A 28 g toy quadcopter lands on four feet, one under each motor, often hard and on bare floors. Each foot fits a hole for a 1.6 mm stem in a floor 1.1 mm thick, whose underside is 3.4 mm above the ground. Above that floor there is a space 3.8 mm across and 3.2 high below the motor. The lowest part of the body hangs 1.95 mm above the ground and must stay clear. Feet are fitted by hand, without glue, before the motor goes in. That makes 400,000 a year.

Soft TPE takes the knock and also lets the foot hold itself. Its stem ends in a 2.2 mm head, 0.3 mm proud all round, which squeezes through the 1.6 mm hole and springs out above the floor. The head tapers to 1 mm at its tip so that it starts easily. It stands 1 mm above the floor, well short of the motor.

Below, the foot is a plain stub, 3.8 mm across, with a half-round end, so it slides over an edge instead of catching. Its 3.4 mm height keeps the body off the ground.

It is injection moulded and parted at the flat shoulder. The soft head strips out of the mould, so no slide is needed.

The model, in FreeCAD:

```python
"""Foot."""

import FreeCAD as App
import Part
from FreeCAD import Vector

POD_Z = 3.4
FOOT_D = 3.8
STEM_D, STEM_L, STEM_HEAD = 1.6, 1.1, 2.2

r = FOOT_D / 2
head_z = POD_Z + STEM_L  # top of the floor, on which the head catches

dome = Part.makeSphere(r, Vector(0, 0, r), Vector(0, 0, 1), -90, 0, 360)
body = Part.makeCylinder(r, POD_Z - r, Vector(0, 0, r))
stem = Part.makeCylinder(STEM_D / 2, STEM_L, Vector(0, 0, POD_Z))
head = Part.makeCylinder(STEM_HEAD / 2, 0.25, Vector(0, 0, head_z))
tip = Part.makeCone(STEM_HEAD / 2, 0.5, 0.75, Vector(0, 0, head_z + 0.25))

foot = dome.multiFuse([body, stem, head, tip]).removeSplitter()

result = foot
Part.show(result)
```
